Behind a robot's elbow, three motors drive three concentric shafts through spur gears. Design the housing for gears and motors; 150 a year.

Zero is the elbow's joint face, and depths run backward. Sideways and upward positions count from the shafts' axis.

- Joint face: M10 threads at (±22, −89), (±88, 62), (±157, 49) and (±30, 186); fast 8 mm dowels at (±128, 56).
- Wheels on the axis: up to 145 mm across, 4 to 83 deep.
- Bearing 6203, 40 mm outside: 96 to 108 deep. Its cap has a 40 mm pilot and three M5 on a 54 mm circle.
- Motors: mounting faces 117 deep, 110 mm from the axis, one straight above and two 16° below level. Pilot 110 mm, four M8 on 145 mm. Each brings a pinion up to 100 mm across; 18.5 kg apiece.

It holds grease, is hosed outside and must breathe. Spare housings must fit without drilling.

All interfaces lie on two parallel faces, so the case is a block 117 mm deep, open at the joint. I sand-cast it in ductile iron on that joint face over a single core, then mill both faces.

The core leaves a 154 mm room, 4.5 mm clear round the largest wheel. Three 104 mm rooms run right through for the pinions, so each motor slides in with its pinion already on. At the back they widen to the 110 mm motor seats. The back wall is 25 mm thick and takes the M8 threads. A groove round each motor seat holds an O-ring. The joint face has no groove and is laid in liquid flange sealant.

Eight long screws pass through the full depth, with their heads sunk 11 mm into the back. For the two dowels I make one reamed hole and one slot, 8.05 mm wide, that points at it. A spare then fits although the dowels' distance varies a little. On top is a thread for a breather, and low in the back one for draining.

The part in CadQuery (millimetres):

```python
"""Gear case. x runs forward along the shafts' axis, y sideways and z up; the joint face lies at x = -110 and the motors' faces at x = -227."""

import math
import cadquery as cq

STOCK = 3  # left on castings where they are machined
PLAY = 0.05  # the slot is so much wider than its dowel
BORING_HEAD, SWEPT = 100, 0.15  # a pilot's seat that is too large for the boring head is swept by an end mill, and gets more play; the fitter centres the part before he tightens it
SLOT_ROOM = 2  # the second dowel of a pair slides into a slot that is so much longer than it is wide
CORD, GROOVE_W, GROOVE_DEPTH = 3, 4, 2.4  # O-rings: squeezed by a fifth, in a groove that they fill to three quarters
TOOLING_HOLE = 9  # for the screws that hold a casting on the machine's plate
PITCH = {3: 0.5, 4: 0.7, 5: 0.8, 6: 1, 8: 1.25, 10: 1.5, 12: 1.75, 16: 2, 20: 2.5, 24: 3}
CLEARANCE = {3: 3.4, 4: 4.5, 5: 5.5, 6: 6.6, 8: 9, 10: 11, 12: 13.5, 16: 17.5, 20: 22, 24: 25}
COUNTERBORE = {4: 8, 5: 10, 6: 11, 8: 15, 10: 18, 12: 20, 16: 26, 20: 33, 24: 48}
BEARING = {"6203": (17, 40, 12)}
WRIST_MOTOR = dict(pilot=110, pcd=145, bolt=8, seal=116)
CASE_FRONT = -110
CASE_BACK = -227
CASE_WALL = 25
CASE_OUTLINE = [(-175, -102, 16), (175, -102, 16), (175, 66, 16), (108, 80, 20), (80, 182, 20), (24, 208, 20), (-24, 208, 20), (-80, 182, 20), (-108, 80, 20), (-175, 66, 16)]
CASE_BOLTS, CASE_DOWELS = [(-22, -89), (22, -89), (-88, 62), (88, 62), (-157, 49), (157, 49), (-30, 186), (30, 186)], [(-128, 56), (128, 56)]
WRIST_MODULE = 2.5
WRIST_TEETH = {4: (32, 56), 5: (32, 56), 6: (38, 50)}
MOTOR_RADIUS, MOTOR_ANGLE = WRIST_MODULE * sum(WRIST_TEETH[4]) / 2, {4: 90, 5: 196, 6: -16}
TAIL_BEARING_X = -206
TAIL_CAP_PCD = 54

DEPTH = CASE_FRONT - CASE_BACK
FRONT = cq.Plane(origin=(CASE_FRONT, 0, 0), xDir=(0, 1, 0), normal=(1, 0, 0))
BACK = cq.Plane(origin=(CASE_BACK, 0, 0), xDir=(0, -1, 0), normal=(-1, 0, 0))  # its first coordinate is -y
CASE_PLUG = cq.Plane(origin=(CASE_FRONT - 26, 0, 206), xDir=(1, 0, 0), normal=(0, 0, 1))
CASE_DRAIN = (0, -60)


def polar(radius, angle):
    return radius * math.cos(math.radians(angle)), radius * math.sin(math.radians(angle))


def circle_of(centre, pcd, count, start=0):
    spots = [polar(pcd / 2, start + 360 * k / count) for k in range(count)]
    return [(centre[0] + u, centre[1] + v) for u, v in spots]


def on(body, plane):
    """The body, with that plane to work on."""
    return body.copyWorkplane(cq.Workplane(plane))


def cut_at(body, plane, spots, section):
    """Takes a round tool's half section of points (diameter, height) out at each spot of the plane."""
    tool = (
        cq.Workplane("XZ")
        .polyline([(d / 2, z) for d, z in section])
        .close()
        .revolve(360, (0, 0, 0), (0, 1, 0))
        .val()
    )
    tools = cq.Workplane(plane).pushPoints(spots).eachpoint(lambda loc: tool.moved(loc), True)
    return body.cut(tools)


def bored(body, plane, spots, d, depth, lead=1):
    """Seats with a lead-in and a shoulder."""
    return cut_at(body, plane, spots, [(0, -depth), (d, -depth), (d, -lead), (d + 2 * lead, 0), (0, 0)])


def tapped(body, plane, spots, m, depth, pitch=None):
    pitch = pitch or PITCH[m]
    core, deep = round(m - pitch + 0.001, 1), depth + 2 * pitch
    return cut_at(body, plane, spots, [(0, 0), (m, 0), (m, -depth), (core, -depth), (core, -deep), (0, -deep - 0.18 * core)])


def reamed(body, plane, spots, d, depth):
    """Blind dowel holes."""
    return cut_at(body, plane, spots, [(0, 0), (d, 0), (d, -depth), (d - 0.2, -depth), (d - 0.2, -depth - 0.5), (0, -depth - 0.5 - 0.18 * d)])


MOTOR_SEATS = []
for angle in MOTOR_ANGLE.values():
    y, z = polar(MOTOR_RADIUS, angle)
    MOTOR_SEATS.append((-y, z))

# The casting's skin, with its draft, planed on both faces
corners = [(y, z) for y, z, r in CASE_OUTLINE]
profile = cq.Sketch().polygon(corners + corners[:1])
for y, z, r in CASE_OUTLINE:
    profile.reset().vertices(cq.selectors.NearestToPointSelector((y, z, 0))).fillet(r)
profile.reset()

case = (
    cq.Workplane(BACK)
    .workplane(offset=-DEPTH - STOCK)
    .placeSketch(profile)
    .extrude(DEPTH + 2 * STOCK, taper=1)
    .intersect(cq.Workplane(FRONT).center(0, 53).rect(362, 322).extrude(-DEPTH))
)

# The room of the three spur pairs
cup = BEARING["6203"][1]
room = (
    cq.Workplane(FRONT)
    .circle(154 / 2)
    .extrude(-(DEPTH - CASE_WALL))
    .faces("<X")
    .edges()
    .fillet(5)
)
case = case.cut(room)
case = on(case, BACK).pushPoints(MOTOR_SEATS).hole(WRIST_MOTOR["pilot"] - 2 * STOCK)
case = on(case, BACK).pushPoints([(0, 0)]).hole(cup - 6)

# Tooling holes right through the casting, with the screws' heads sunk on both faces
tooling = [(-52, 178), (52, 178), (0, -88)]
sunk = 6
case = on(case, BACK).pushPoints(tooling).hole(TOOLING_HOLE)
for face in (FRONT, BACK):
    case = cut_at(case, face, tooling, [(0, -sunk - 4.2), (14, -sunk), (14, 0), (0, 0)])

# Motor seats, each with the groove of an O-ring
pilot = WRIST_MOTOR["pilot"]
case = bored(case, BACK, MOTOR_SEATS, pilot + SWEPT * (pilot > BORING_HEAD), 7)
inner, outer = WRIST_MOTOR["seal"] + CORD - GROOVE_W, WRIST_MOTOR["seal"] + CORD + GROOVE_W
case = cut_at(case, BACK, MOTOR_SEATS, [(inner, -GROOVE_DEPTH), (outer, -GROOVE_DEPTH), (outer, 0), (inner, 0)])
for seat in MOTOR_SEATS:
    case = tapped(case, BACK, circle_of(seat, WRIST_MOTOR["pcd"], 4, 45), WRIST_MOTOR["bolt"], 19)

# Tail bearing and its cap
case = bored(case, BACK, [(0, 0)], cup, TAIL_BEARING_X - CASE_BACK, 0.5)
case = tapped(case, BACK, circle_of((0, 0), TAIL_CAP_PCD, 3, 90), 5, 12)

# Bolts of the joint
holes = [(-y, z) for y, z in CASE_BOLTS]
case = on(case, BACK).pushPoints(holes).cboreHole(CLEARANCE[10], COUNTERBORE[10], 11)

# For two dowels that are fast in the other piece: a reamed hole locates, and a slot that points at it stops the turning
hole, slot = CASE_DOWELS
width = 8 + PLAY
case = reamed(case, FRONT, [hole], 8, 12)
slot_profile = cq.Sketch().rect(width + SLOT_ROOM, width).vertices().fillet(width / 2 - 0.001).reset()
case = case.cut(cq.Workplane(FRONT).center(*slot).placeSketch(slot_profile).extrude(-12))

# Plug and drain
case = case.cut(cq.Workplane(CASE_PLUG).circle(26 / 2).extrude(2 * STOCK))
case = tapped(case, CASE_PLUG, [(0, 0)], 12, 14, pitch=1.5)
case = on(case, CASE_PLUG).pushPoints([(0, 0)]).hole(6, 46)
case = on(case, BACK).pushPoints([CASE_DRAIN]).hole(12, CASE_WALL)

result = case
```
